- Holds the handle with which the operator pushes a panel saw's sliding carriage. He can set it anywhere along the carriage's side bar and lock it by hand, without tools.
- Datum is the bar's axis. The bar is 28 mm in diameter and joined to the carriage along its inboard side by a web 12 mm high. It can be reached from its end.
- The table top is 20 mm above the axis. Boards slide over it, so nothing may stand higher.
- From 32 to 55 mm below the axis the carriage has a flat upright flank, 2 mm outboard of the axis.
- The handle is a 25 mm bar, 176 mm long, with an M10 stud of 15 mm. It points level outward, square to the side bar.
- Load: 40 N along the carriage at the handle's tip.
- Dusty workshop, bare hands.
- 300 a year.

The block has to grip a round bar that is reachable on one side only, so it is a hook: a jaw round the bar and a leg down the carriage's flank. The whole outline is one constant section. It is extruded in 6061-T6, sliced to 66 mm, tapped and anodised.

The jaw's bore is 28.3 mm and its mouth about 22 mm. The 12 mm web passes through, but the bar can't slip out sideways; the block goes on from the bar's end. The top is 19.5 mm above the axis, 0.5 mm below the boards.

A knob with an M8 stud goes through the block at the height of the bar's axis, 20 mm from the block's middle on the side away from the handle. Its tip presses on the bar itself and draws the jaw's lips against the bar's inboard side, above and below the web. The knob's designer is asked for a stud of 25 mm: the knob then stops 8 mm off the block. Its 32 mm head stays 4 mm below the table top.

A knob that presses on the flank, 42 mm below the axis, doesn't lock the block. A round jaw can't resist that turn: the block swings up round the bar. After 1 degree, or 0.6 of a turn of the knob, its outer top edge stands above the table, where boards catch on it. At the height of the axis the force has no such lever.

1 Nm on the knob gives about 600 N. With friction of 0.15 at tip and jaw, that holds at least 0.15 x 2 x 600 N = 180 N along the bar, against a push of 40 N.

The leg is 28.5 mm thick and stands 0.5 mm off the flank, to carry a hand that leans on the handle. A leg of 17 mm stands 12 mm off, and the handle's tip sinks about 45 mm before it touches. Against a lift there is only friction: at least 0.15 x 2 x 600 N x 14 mm = 2.5 Nm, or 12 N at the handle's tip. Neither the push along the carriage nor a leaning hand lifts it.

The push gives 40 N x 207 mm = 8.3 Nm. Over 66 mm of bar, with about 44 mm between the reactions, that is only 190 N at each end.

The part in build123d (millimetres):

```python
"""Push block."""

from functools import cache
from build123d import *

FLANK_Y = -391
BAR_D = 28
BAR_Y = -389
RIGHT = (1, 0, 0)
CUT = Mode.SUBTRACT
STANDING = (Align.CENTER, Align.CENTER, Align.MIN)


def on(way, x=0, y=0, z=0):
    """A place whose z axis points that way; if that is level, its y axis points up."""
    return Plane((x, y, z), x_dir=RIGHT if way[2] else (-way[1], way[0], 0), z_dir=way).location


def outline(points, mode=Mode.ADD):
    """Sketch: a polygon through (u, v) or (u, v, corner radius)."""
    with BuildSketch() as sketch:
        Polygon(*[p[:2] for p in points], align=None)
        for u, v, r in (p for p in points if len(p) == 3):
            fillet(sketch.vertices().sort_by_distance((u, v, 0))[0], r)
    add(sketch.sketch, mode=mode)


def discs(points, d, mode=Mode.ADD):
    with Locations(*points):
        Circle(d / 2, mode=mode)


def holes(points, d):
    discs(points, d, CUT)


def boss(points, way, d, length, mode=Mode.ADD):
    with Locations(*[on(way, *p) for p in points]):
        Cylinder(d / 2, length, align=STANDING, mode=mode)


def drill(points, way, d, depth):
    boss(points, way, d, depth, CUT)


def hook_section(depth, drop):
    """Sketch about the side bar's centre: a jaw round the bar, and a leg down the carriage's flank."""
    face = FLANK_Y - 0.5 - BAR_Y
    outline([(-depth, 19.5, 3), (9, 19.5, 1), (9, -21, 1), (face, -21, 10), (face, -drop, 1), (-depth, -drop, 3)])
    holes([(0, 0)], BAR_D + 0.3)


@cache
def make_push_block():
    with BuildPart() as p:
        with BuildSketch():
            hook_section(31, 54)
        extrude(amount=33, both=True)
        drill([(-31, -14, -14)], RIGHT, 10, 19)
        drill([(-31, 0, 20)], RIGHT, 8, 20)  # the knob's stud presses on the bar
    return p.part


result = make_push_block()
```
